- Job: glossy top cover of a toy quadcopter. A finger on its centre must work the power switch underneath.
- Datum: centre of the seat on the frame, z up, front toward +y.
- Seat: a four-pointed recess, 64.4 mm tip to tip, with sides curved at 29.3 mm about rotor axes at (±34.5, ±34.5).
- Catches: one beside each point, 25.5 mm from centre, underside at z -3.8. Their faces stand 4.3 mm off the point's centreline, on alternate sides from point to point, starting with +y at the +x point.
- Front notch: 2.4 mm wide, ending 31.1 mm from centre, open down to z -1.8.
- Switch: plunger top at (0, -2.1, 0.5), 0.25 mm travel, 1.6 N.
- Barometer: on a board at z -2.0, at (8.2, 0), under a foam pad 5.6 mm across and 5 mm thick. The cover must squeeze the pad by about a quarter.
- An antenna reaches z 2.3 within 12 mm of centre.
- It must stay on in a crash. 200,000 a year.

Gloss and a springy button both suit ABS, moulded 1.1 mm thick in a polished cavity.

A separate button would be one more part to fit, so the button is a 10 mm round tab cut free by a 0.55 mm slit. It bends at a root 6.2 mm wide, 8 mm from the switch. The stem stops 0.15 mm above the plunger, so a press moves it 0.4 mm. Strain at the root is 1.5 x 1.1 x 0.4 / 8² = 1%.

Four hooks with square ledges hold the cover. Their barbs face alternately clockwise and anticlockwise, so a twist that frees two drives the other two in. Each barb needs a slide in the mould. A key under the front point fits the notch and keeps the stem over the switch.

A hollow post ends 3.7 mm above the board and squeezes the 5 mm foam by 1.3 mm. The power sign is sunk 0.2 mm into the button, so it needs no printing.

The model, in FreeCAD:

```python
"""Canopy. Here z = 0 is the ground under the quadcopter's feet, so the seat, the brief's datum, lies at z = 29.9."""

import math
import FreeCAD as App
import Part
from FreeCAD import Vector

ROTOR = 34.5                        # each rotor axis from the middle, in x and in y
DRAFT = 1.0
RECESS_Z = 29.9
BARB_PLAY = 0.15
SHELL = 1.1                         # ABS mouldings
CANOPY_SIDE, CANOPY_TIP, CANOPY_SLOPE = 30.2, 31.2, 31
CROWN_R, CROWN_Z, DISH_R, DISH_Z = 12.4, 37.3, 10.7, 37.0
CANOPY_SKIN = [(CROWN_R, CROWN_Z), (13.6, 36.25), (15.4, 35.5), (18.0, 34.95), (22.0, 34.25), (32.0, 32.75)]
CANOPY_INSIDE = [(11.9, DISH_Z - SHELL), (14.8, 34.5), (20.0, 33.35), (28.5, 31.3), (32.0, 30.9)]
POCKET_END, POCKET_Z, POCKET_RISE, POCKET_SIDE = 28.2, 32.5, 14, 33.3
BUTTON_R, SLIT, TAB_W, TAB_ROOT = 5.0, 0.55, 6.2, 5.9
SIGN_R, SIGN_W, SIGN_DEEP = 3.75, 0.4, 0.2
HOOK_X = 25.5
HOOK_Y = 4.2
HOOK_W = 2.5
HOOK_T = 1.0
HOOK_BARB = 0.5
CATCH_Z = 26.1
CREST_Z, HOOK_LEAD = CATCH_Z - BARB_PLAY, 1.3
HANDS = (1, -1, 1, -1)              # point by point the barbs face anticlockwise and clockwise, so that no twist frees them
KEY_W = 2.0
KEY_Y = (29.95, 30.9)
KEY_Z = 28.1
BOARD_T = 1.0
BOARD_Z = 26.9
BOARD_TURN = 45
BOARD_TOP = BOARD_Z + BOARD_T
SWITCH_AT = (-1.5, -1.5)
SWITCH = (4.2, 3.2, 1.7)
SWITCH_KNOB = 0.8
STEM_GAP = 0.15
BAROMETER_AT = (5.8, -5.8)
FOAM_H = 5.0
FOAM_SQUEEZE = 1.3
FOAM_POST_D = 5.0


def tan(degrees):
    return math.tan(math.radians(degrees))


def place(x, y, turn=0):
    """A placement at (x, y), turned about z."""
    return App.Placement(Vector(x, y, 0), App.Rotation(Vector(0, 0, 1), turn))


def placed(shape, placement):
    return shape.transformed(placement.toMatrix())


QUARTERS = [place(0, 0, 90 * k) for k in range(4)]
RINGS = [q * place(ROTOR, ROTOR) for q in QUARTERS]
ON_BOARD = place(0, 0, BOARD_TURN)
STEM = ON_BOARD.multVec(Vector(SWITCH_AT[0], SWITCH_AT[1], 0))


def turned(*corners):
    """A solid of revolution about z, from corners (r, z)."""
    points = [Vector(r, 0, z) for r, z in corners]
    face = Part.Face(Part.makePolygon(points + points[:1]))
    return face.revolve(Vector(0, 0, 0), Vector(0, 0, 1), 360)


def post(d, z0, z1, draft=DRAFT):
    """A round post or pin, d across at z0, that narrows toward z1."""
    return turned((0, z0), (d / 2, z0), (d / 2 - abs(z1 - z0) * tan(draft), z1), (0, z1))


def web(corners, width):
    """A flat web through corners (x, z), centred on y = 0."""
    points = [Vector(x, -width / 2, z) for x, z in corners]
    return Part.Face(Part.makePolygon(points + points[:1])).extrude(Vector(0, width, 0))


def block(x0, x1, y0, y1, z0, z1, draft=0.0):
    """A block with these sides at z0, that narrows toward z1."""
    lean = abs(z1 - z0) * tan(draft)
    x0, x1 = sorted((x0, x1))
    y0, y1 = sorted((y0, y1))
    sections = []
    for z, less in ((z0, 0), (z1, lean)):
        points = [Vector(x0 + less, y0 + less, z), Vector(x1 - less, y0 + less, z),
                  Vector(x1 - less, y1 - less, z), Vector(x0 + less, y1 - less, z)]
        sections.append(Part.makePolygon(points + points[:1]))
    return Part.makeLoft(sections, True, True)


def star(side, tip, z0, z1, slope=0.0, corner=0.0):
    """The four-pointed plan between the rings: side from each rotor axis and tip from the middle at z0, leaning in by slope."""
    lean = (z1 - z0) * tan(slope)
    ring = turned((0, z0), (side, z0), (side + lean, z1), (0, z1))
    body = block(-tip, tip, -tip, tip, z0, z1, slope)
    body = body.cut([placed(ring, r * place(0, 0, 45)) for r in RINGS])
    if corner:
        body = body.makeFillet(corner, [e for e in body.Edges if e.BoundBox.ZLength > (z1 - z0) / 2])
    return body


def canopy_body(inset=0.0):
    """The canopy's outer body, or with an inset the room under it."""
    shift = inset / math.cos(math.radians(CANOPY_SLOPE))
    if inset:
        body = turned((0, RECESS_Z), (0, DISH_Z - SHELL), *CANOPY_INSIDE, (CANOPY_INSIDE[-1][0], RECESS_Z))
        # The seam lies between two points of the star, where it splits no face
        body = placed(body, place(0, 0, 45))
    else:
        skin = Part.BSplineCurve()
        skin.interpolate([Vector(r, 0, z) for r, z in CANOPY_SKIN])
        rest = Part.makePolygon([Vector(r, 0, z) for r, z in (
            CANOPY_SKIN[-1], (CANOPY_SKIN[-1][0], RECESS_Z), (0, RECESS_Z), (0, DISH_Z), (DISH_R - 0.3, DISH_Z),
            (DISH_R, CROWN_Z), CANOPY_SKIN[0])])
        face = Part.Face(Part.Wire([skin.toShape()] + rest.Edges))
        body = face.revolve(Vector(0, 0, 0), Vector(0, 0, 1), 360)
    return body.common(star(CANOPY_SIDE + shift, CANOPY_TIP - shift, RECESS_Z, CROWN_Z + 0.1, CANOPY_SLOPE, 0.5 if inset else 0.9))


def button_slit():
    """The slit that frees the button on three sides."""
    z = DISH_Z - SHELL - 0.3
    edges = []
    for grow in (SLIT, 0):
        r, x = BUTTON_R + grow, TAB_W / 2 + grow
        y = math.sqrt(r ** 2 - x ** 2)
        edges += [Part.LineSegment(Vector(x, TAB_ROOT, z), Vector(x, y, z)).toShape(),
                  Part.Arc(Vector(x, y, z), Vector(0, -r, z), Vector(-x, y, z)).toShape(),
                  Part.LineSegment(Vector(-x, y, z), Vector(-x, TAB_ROOT, z)).toShape()]
    for s in (1, -1):
        edges.append(Part.LineSegment(Vector(s * TAB_W / 2, TAB_ROOT, z), Vector(s * (TAB_W / 2 + SLIT), TAB_ROOT, z)).toShape())
    return Part.Face(Part.Wire(Part.sortEdges(edges)[0])).extrude(Vector(0, 0, SHELL + 0.5))


def power_sign():
    """The power sign's open ring and its bar, as deep as they are sunk."""
    def polar(r, degrees):
        return Vector(r * math.cos(math.radians(degrees)), r * math.sin(math.radians(degrees)), 0)

    w = SIGN_W / 2
    start, end = -30, 210
    outer, inner = SIGN_R + w, SIGN_R - w
    ring = Part.Wire([
        Part.Arc(polar(outer, start), polar(outer, 90), polar(outer, end)).toShape(),
        Part.Arc(polar(outer, end), polar(SIGN_R, end) + polar(w, end + 90), polar(inner, end)).toShape(),
        Part.Arc(polar(inner, end), polar(inner, 90), polar(inner, start)).toShape(),
        Part.Arc(polar(inner, start), polar(SIGN_R, start) + polar(w, start - 90), polar(outer, start)).toShape()])
    low, high = -2.35 - 3.4 / 2, -2.35 + 3.4 / 2
    bar = Part.Wire([
        Part.LineSegment(Vector(w, low + w, 0), Vector(w, high - w, 0)).toShape(),
        Part.Arc(Vector(w, high - w, 0), Vector(0, high, 0), Vector(-w, high - w, 0)).toShape(),
        Part.LineSegment(Vector(-w, high - w, 0), Vector(-w, low + w, 0)).toShape(),
        Part.Arc(Vector(-w, low + w, 0), Vector(0, low, 0), Vector(w, low + w, 0)).toShape()])
    return [Part.Face(wire).extrude(Vector(0, 0, -SIGN_DEEP)).translated(Vector(0, 0, DISH_Z)) for wire in (ring, bar)]


def make_canopy():
    run = POCKET_END - CROWN_R - 5
    pocket = star(POCKET_SIDE, POCKET_END, POCKET_Z - 1, CROWN_Z, corner=0.3)
    pocket = pocket.common(web([(POCKET_END + 1, POCKET_Z - tan(POCKET_RISE)), (POCKET_END + 1, CROWN_Z), (POCKET_END - run, CROWN_Z),
                                (POCKET_END - run, POCKET_Z + run * tan(POCKET_RISE))], 2 * CROWN_R))

    canopy = canopy_body()
    # The skin's rim
    canopy = canopy.makeFillet(0.35, [e for e in canopy.Edges if e.BoundBox.ZMin > POCKET_Z and e.BoundBox.ZMax < DISH_Z - 0.5])
    canopy = canopy.cut(canopy_body(SHELL))
    canopy = canopy.cut([placed(pocket, q) for q in QUARTERS])

    # Four hooks with square ledges, which oppose each other, and a key that brings the button's stem over the switch
    back, tip = HOOK_Y - HOOK_T, CREST_Z - HOOK_LEAD
    roots = [placed(block(HOOK_X - HOOK_W / 2, HOOK_X + HOOK_W / 2, hand * back, hand * (HOOK_Y + 2), RECESS_Z, CROWN_Z), point)
             for point, hand in zip(QUARTERS, HANDS)]
    within = star(CANOPY_SIDE + 0.6, CANOPY_TIP, RECESS_Z, POCKET_Z + 0.3, CANOPY_SLOPE)
    roots = [root.common(within) for root in roots]
    hook = web([(back, RECESS_Z), (back + 0.05, tip), (HOOK_Y - 0.1, tip), (HOOK_Y + HOOK_BARB, CREST_Z - 0.2),
                (HOOK_Y + HOOK_BARB, CREST_Z), (HOOK_Y, CREST_Z), (HOOK_Y, RECESS_Z)], HOOK_W)
    hooks = [placed(hook, point * place(HOOK_X, 0, 90 * hand)) for point, hand in zip(QUARTERS, HANDS)]
    key = block(-KEY_W / 2, KEY_W / 2, *KEY_Y, RECESS_Z, KEY_Z, DRAFT)

    # A hollow post carries the foam and presses its bare face on the barometer
    under, end = DISH_Z - SHELL, BOARD_TOP + FOAM_H - FOAM_SQUEEZE
    foam_post = turned((FOAM_POST_D / 2 - 0.95, under), (FOAM_POST_D / 2, under), (FOAM_POST_D / 2 - 0.04, end), (FOAM_POST_D / 2 - 0.91, end))
    foam_post = placed(foam_post, ON_BOARD * place(*BAROMETER_AT))
    canopy = canopy.fuse(roots + hooks + [key, foam_post])

    # The button is a tab of the crown, with the power sign sunk in it
    canopy = canopy.cut([button_slit()] + power_sign())
    stem = post(1.7, DISH_Z - SHELL, BOARD_TOP + SWITCH[2] + SWITCH_KNOB + STEM_GAP)
    return canopy.fuse(stem.translated(STEM)).removeSplitter()


result = make_canopy()
Part.show(result)
```
